Covering a round robot vacuum cleaner, this visible part keeps dust off the electronics and holds lid, button and dust bin. From the floor below the middle (y forward, z up, mm) it sits on the chassis at z 26, with screws at (±95.5,103), (±121,-72), (±62,-121), z 54; its neighbours are a lid 186 square with bowed sides, centred at y -20, hinged at y 84, z 65 by two arms (x ±12 to ±32) that pass through the shell and stop against it at 100 degrees, on keepers screwed at (±38,84), z 59.8, and caught at y -99.5; a bin 124 wide from y -90 to 42, its underside at z 46.5 behind y -8 and z 20 ahead, with a 1.5 mm flange round its rim at z 62.8 and thumb tabs out to x ±68.5 at y -24; a 37 x 30 button frame at y 103, with screws at (±25.5,103), z 59.8; and a 41 mm fan seal at (0,-58). A bumper moves 4 mm round the front half, fan air arrives at y -151.5, z 33 to 43, and wheel guards at (±118,-20), z 62.4, may push up with 150 N; furniture limits height to 80, and we need 100,000 a year.

Large and full of openings, this is a moulding in white ABS with 1.8 mm walls. With the lid shut, the top stays 70 mm above the floor.

All pockets draw upward: the lid's recess, the bin's well and the finger recesses. The well is closed under the bin's shallow part, but for a 44 mm hole round the fan seal. It is open below the deep part, so the bin can reach down to z 20. The bin has 0.6 mm of room all round and the lid 0.9.

Bosses hang from the roof to the given screw heights. Crossed ribs end 0.3 mm above each wheel guard, so a wheel that is pressed up rests on the shell. In front the wall steps in to radius 154, which leaves the bumper its travel; behind, the rim runs out to 160.

Nine upright slots, 2.6 mm wide, let the air out through the flat rear. They take the only slide.

The part in CadQuery (millimetres):

```python
"""Top shell."""

import math
import cadquery as cq

WALL, THIN, RIB = 1.8, 1.5, 1.1  # walls of the large and the small mouldings, and ribs
DRAFT, FINE = 1, 0.6  # draft of walls, and of ribs, bosses and bores
SCREW_D = 2.6
PILOT = 2.1
BOSS = 5.5
TOP, RIM_R, BODY_R = 70, 160, 154  # height, radius over bumper and rear rim, radius behind the bumper
FLAT_Y = -155  # the flattened rear
RIM_END = -11
RIM_INNER = 150  # the raised band round the top
RIM_TOP, RIM_SLOPE, RIM_ROUND = 65, 12, 6  # its height, slope and edge
CROWN_R = 4000  # field and lid lie on one shallow sphere
FIELD = (137, 247, 105)  # raised top field: half width, side radius, corner radius
FIELD_EDGE, FIELD_SLOPE = 1.2, 12
SHOULDER = ((134, 66), (153.5, 60))  # the slope between field and rim: radius, and height
SEAM = 26
RIM_POSTS, RIM_POST_TOP = ((95.5, 103), (121, -72), (62, -121)), 54  # right side
VENTS, VENT_PITCH, VENT_W, VENT_Z = 9, 5.5, 2.6, (31, 46)  # exhaust slots in the flat
LID_Y, LID, LID_GAP = -20, (93, 188, 66), 0.9  # centre; half width, side radius, corner radius; gap all round
FINGER, FINGER_Y = (35, 25, 8), -115.5  # finger recess: width, length, corner radius; centre
FINGER_Z, FINGER_SLOPE = 60, 22  # its floor and sides
RECESS_Z = 64
HINGE_Y = 84
ARM_X = 12
ARM_W = 16
ARM_PIN_L = 4
ARM_SLOT_Y, ARM_SLOT_Z = 51, 67.3  # slots for the lid's hinge arms: rear end, and the roof that stops the open lid
KEEPER_SCREW_X = 38
KEEPER_PEG_X = 47
KEEPER_T = 2.4
UNDER_BOSS_Z = 59.8  # end of the bosses under the shell
CATCH_Y = -99.5
CATCH_W = 14
CATCH_Z = 53
STRIKE_SLOPE = 6
BIN_W, BIN_FRONT, BIN_STEP, BIN_REAR, BIN_CORNER, BIN_GAP = 124, 42, -8, -90, 10, 0.6
BIN_MID, BIN_FLANGE = (BIN_FRONT + BIN_REAR) / 2, 1.5  # middle of the bin's length, where the finger recesses at its sides lie; the flange round its rim
BIN_SHELF = 46.5
BIN_RIM = 62.8
SCOOP, SCOOP_Z = (50, 30, 12), 52  # room for a 17 mm finger beside the bin's tabs
BUTTON_Y = 103
BUTTON = (37, 30, 11)
BUTTON_SEAT = 65.6
CARRIER_SCREW_X = 25.5
AXLE_Y = -20
WHEEL_R = 30
TRACK = 236
WELL = (20, 65, 3)
GUARD_T, GUARD_GAP = 1.2, 1.2  # the guard's wall; a wheel that is forced up this far meets guard and shell, which take the load off its axle
FAN_Y = -58
SCROLL_TOP = 43
INLET_D = 32
SEAL_W = 4
SIDES = {"left": -1, "right": 1}


def both(points):
    """Places on the right side, with their twins on the left."""
    return [(side * x, y) for x, y in points for side in SIDES.values()]


def lean(height, draft=DRAFT):
    return height * math.tan(math.radians(draft))


def crown(x, y):
    """Height of the top face."""
    return TOP - CROWN_R + math.sqrt(CROWN_R**2 - x * x - y * y)


def under_crown(depth):
    ball = cq.Workplane().sphere(CROWN_R - depth)
    return ball.rotate((0, 0, 0), (0, 1, 0), 90).translate((0, 0, TOP - CROWN_R))


def oblong(width, length, corner=0, at=(0, 0), grow=0):
    outline = cq.Sketch().push([at]).rect(width + 2 * grow, length + 2 * grow).reset()
    if corner and corner + grow > 0.2:
        outline = outline.vertices().fillet(corner + grow).reset()
    return outline


def between(x0, x1, y0, y1, corner=0, grow=0):
    return oblong(abs(x1 - x0), abs(y1 - y0), corner, ((x0 + x1) / 2, (y0 + y1) / 2), grow)


def cushion(half, side, corner, grow=0, at=(0, 0)):
    """A square with bowed sides and round corners."""
    reach, shift = half + grow, side - half
    c = (math.sqrt(2 * (side + grow) ** 2 - shift**2) - shift) / 2  # the sharp corners lie at (±c, ±c)
    wire = (
        cq.Workplane(origin=(at[0], at[1], 0))
        .moveTo(c, -c)
        .threePointArc((reach, 0), (c, c))
        .threePointArc((0, reach), (-c, c))
        .threePointArc((-reach, 0), (-c, -c))
        .threePointArc((0, -reach), (c, -c))
        .close()
        .val()
    )
    return cq.Sketch().face(wire).reset().vertices().fillet(corner + grow).reset()


def polygon(points, inset=0):
    """Corners (u, v) or (u, v, radius), anticlockwise. Sides move in by inset, but for one that lies on u = 0."""
    corners = []
    for before, here, after in zip(points[-1:] + points[:-1], points, points[1:] + points[:1]):
        a, b = ((cq.Vector(*q[:2]) - cq.Vector(*p[:2])).normalized() for p, q in ((before, here), (here, after)))
        da, db = (0 if p[0] == q[0] == 0 else inset for p, q in ((before, here), (here, after)))
        turn = a.x * b.y - a.y * b.x
        radius = here[2] - math.copysign(inset, turn) if len(here) > 2 else 0
        corners.append((cq.Vector(*here[:2]) + (b * da - a * db) * (1 / turn), radius))
    places = [at for at, _ in corners]
    outline = cq.Sketch().polygon(places + places[:1]).reset()
    for at, radius in corners:
        if radius > 0.2:
            outline = outline.vertices(cq.selectors.NearestToPointSelector(at.toTuple())).fillet(radius).reset()
    return outline


def turned(points, inset=0):
    """A solid of revolution about z from corners (r, z)."""
    return cq.Workplane("XZ").placeSketch(polygon(points, inset)).revolve(360, (0, 0, 0), (0, 1, 0))


def prism(outline, z0, z1, draft=DRAFT):
    """The outline at z0, drawn up or down to z1 and narrowing by the draft."""
    solid = cq.Workplane().placeSketch(outline).extrude(abs(z1 - z0), taper=draft)
    if z1 < z0:
        solid = solid.mirror("XY")
    return solid.translate((0, 0, z0))


def peg(at, d, z0, z1, draft=FINE):
    """A round pin or hole of diameter d at z0, narrowing toward z1."""
    plane = cq.Plane((at[0], at[1], z0), (0.6, 0.8, 0), (0, 0, z1 - z0))
    height = abs(z1 - z0)
    if draft:
        solid = cq.Solid.makeCone(d / 2, d / 2 - lean(height, draft), height)
    else:
        solid = cq.Solid.makeCylinder(d / 2, height)
    return cq.Workplane(obj=solid.moved(plane.location))


def boss(at, root, end, d=BOSS):
    """A boss of diameter d at its free end."""
    return peg(at, d, end, root, -FINE)


def pilot(at, mouth, floor):
    return peg(at, PILOT, mouth, floor, 0.5)


GUARD_TOP = 2 * WHEEL_R + GUARD_GAP + GUARD_T


def rear_part(inset, far):
    """Bounds the rear half, from the notch to the flat; it narrows from the seam toward the height far."""
    past = math.copysign(1, SEAM - far)
    return prism(between(-2 * RIM_R, 2 * RIM_R, FLAT_Y, RIM_END, grow=lean(1) - inset), SEAM + past, far)


def shell_form(inset):
    """The top shell's outside, or a face that far within it."""
    foot, (knee, edge) = SEAM - 5, SHOULDER
    rim_edge = RIM_TOP - lean(RIM_R - RIM_INNER, RIM_SLOPE)
    field = cushion(*FIELD, lean(crown(FIELD[0], 0) - RECESS_Z + 5, FIELD_SLOPE) - inset)
    form = prism(field, RECESS_Z - 5, TOP + 1, FIELD_SLOPE).intersect(under_crown(inset))
    if not inset:
        form = form.faces(">Z").edges().fillet(FIELD_EDGE)
    form = form.union(turned([(0, foot), (BODY_R + lean(5), foot), (BODY_R - lean(edge[1] - SEAM), edge[1], 4), knee, (0, knee[1])], inset))
    rim = [(0, foot), (RIM_R + lean(5), foot), (RIM_R - lean(rim_edge - SEAM), rim_edge, RIM_ROUND), (RIM_INNER, RIM_TOP, 0.8), (RIM_INNER - 1, edge[1] - 2), (0, edge[1] - 2)]
    form = form.union(turned(rim, inset).intersect(rear_part(inset, TOP)))
    if not inset:
        form = form.cut(cq.Workplane(origin=(0, 0, SEAM)).rect(3 * RIM_R, 3 * RIM_R).extrude(-10))
    return form


def bin_outline(rear, grow):
    return between(-BIN_W / 2, BIN_W / 2, rear, BIN_FRONT, BIN_CORNER, grow)


def dimple(size, at, floor, slope, grow):
    """A recess for a finger, with a rounded floor."""
    form = prism(oblong(*size, at, grow + lean(3, slope)), TOP + 1, floor - grow, slope)
    return form.faces("<Z").edges().fillet(3 + grow)


def shell_pockets(grow):
    """What is sunk into the top: the lid's recess, the bin well and the finger recesses."""
    recess = prism(cushion(*LID, LID_GAP + grow + lean(2, 3), (0, LID_Y)), TOP + 1, RECESS_Z - grow, 3)
    gap = BIN_GAP + grow + lean(TOP + 1 - BIN_RIM)
    well = (
        prism(bin_outline(BIN_REAR, gap), TOP + 1, BIN_SHELF - grow)
        .union(prism(bin_outline(BIN_STEP, gap), TOP + 1, SEAM - 1))
        .union(prism(bin_outline(BIN_REAR, BIN_FLANGE + gap), TOP + 1, BIN_RIM - THIN - 0.3 - grow))
    )
    scoops = [dimple(SCOOP, at, SCOOP_Z, 10, grow) for at in both([(BIN_W / 2, BIN_MID)])]
    return [recess, well, dimple(FINGER, (0, FINGER_Y), FINGER_Z, FINGER_SLOPE, grow), *scoops]


def arm_slots():
    reach = ARM_X + ARM_W + ARM_PIN_L
    return [prism(between(side * ARM_X, side * reach, ARM_SLOT_Y, HINGE_Y - 8, 1, 0.6), RECESS_Z - 3, ARM_SLOT_Z, 3) for side in SIDES.values()]


def catch_slot():
    """It narrows downward: its rear side is the ramp that bends the catch as the lid comes down."""
    top = RECESS_Z + 0.5
    return prism(between(-CATCH_W / 2 - 1, CATCH_W / 2 + 1, CATCH_Y, CATCH_Y + 3, grow=lean(top - CATCH_Z, STRIKE_SLOPE)), top, CATCH_Z, STRIKE_SLOPE)


def vent_slots():
    return (
        cq.Workplane("XZ", origin=(0, FLAT_Y + 4, sum(VENT_Z) / 2))
        .rarray(VENT_PITCH, VENT_PITCH, VENTS, 1)
        .slot2D(VENT_Z[1] - VENT_Z[0], VENT_W, 90)
        .extrude(6)
    )


def roof(at, depth=WALL / 2):
    return crown(*at) - depth


rim_bosses = both(RIM_POSTS)
short_bosses = both([(KEEPER_SCREW_X, HINGE_Y), (CARRIER_SCREW_X, BUTTON_Y)])

room = shell_form(WALL)
for pocket in shell_pockets(WALL):
    room = room.cut(pocket)

shell = shell_form(0).cut(room)
for pocket in shell_pockets(0):
    shell = shell.cut(pocket)

for at in rim_bosses:
    shell = shell.union(boss(at, roof(at), RIM_POST_TOP))
for at in short_bosses:
    shell = shell.union(boss(at, roof(at), UNDER_BOSS_Z))
for at in both([(KEEPER_PEG_X, HINGE_Y)]):  # pegs that square the keepers
    shell = shell.union(boss(at, roof(at), UNDER_BOSS_Z - KEEPER_T, SCREW_D))
for side in SIDES.values():  # ribs that their heels bear on
    heel = between(side * KEEPER_SCREW_X, side * (KEEPER_PEG_X + 3), HINGE_Y - 0.65, HINGE_Y + 0.65)
    shell = shell.union(prism(heel, roof((KEEPER_PEG_X, HINGE_Y)), UNDER_BOSS_Z, FINE))
for at in both([(TRACK / 2, AXLE_Y)]):  # back the wheel guards
    for size in ((WELL[0], RIB), (RIB, WELL[0])):
        shell = shell.union(prism(oblong(*size, 0, at), roof(at), GUARD_TOP + 0.3, FINE))
shell = shell.union(prism(oblong(*BUTTON, (0, BUTTON_Y), THIN), roof((0, BUTTON_Y + BUTTON[1] / 2)), BUTTON_SEAT))  # seat of the surround
strike = between(-CATCH_W / 2, CATCH_W / 2, CATCH_Y - THIN, CATCH_Y + 0.3, grow=lean(RECESS_Z - 1 - CATCH_Z, STRIKE_SLOPE))
shell = shell.union(prism(strike, RECESS_Z - 1, CATCH_Z, STRIKE_SLOPE))

for slot in [*arm_slots(), catch_slot()]:
    shell = shell.cut(slot)
shell = shell.cut(prism(oblong(*BUTTON, (0, BUTTON_Y), 0.15), BUTTON_SEAT, TOP, FINE))
shell = shell.cut(peg((0, FAN_Y), INLET_D + 2 * SEAL_W + 4, SCROLL_TOP, BIN_SHELF + 1, 0))
for at in rim_bosses:
    shell = shell.cut(pilot(at, RIM_POST_TOP, roof(at, WALL + 0.2)))
for at in short_bosses:
    shell = shell.cut(pilot(at, UNDER_BOSS_Z, roof(at, WALL - 0.1)))
shell = shell.cut(vent_slots())

result = shell
```
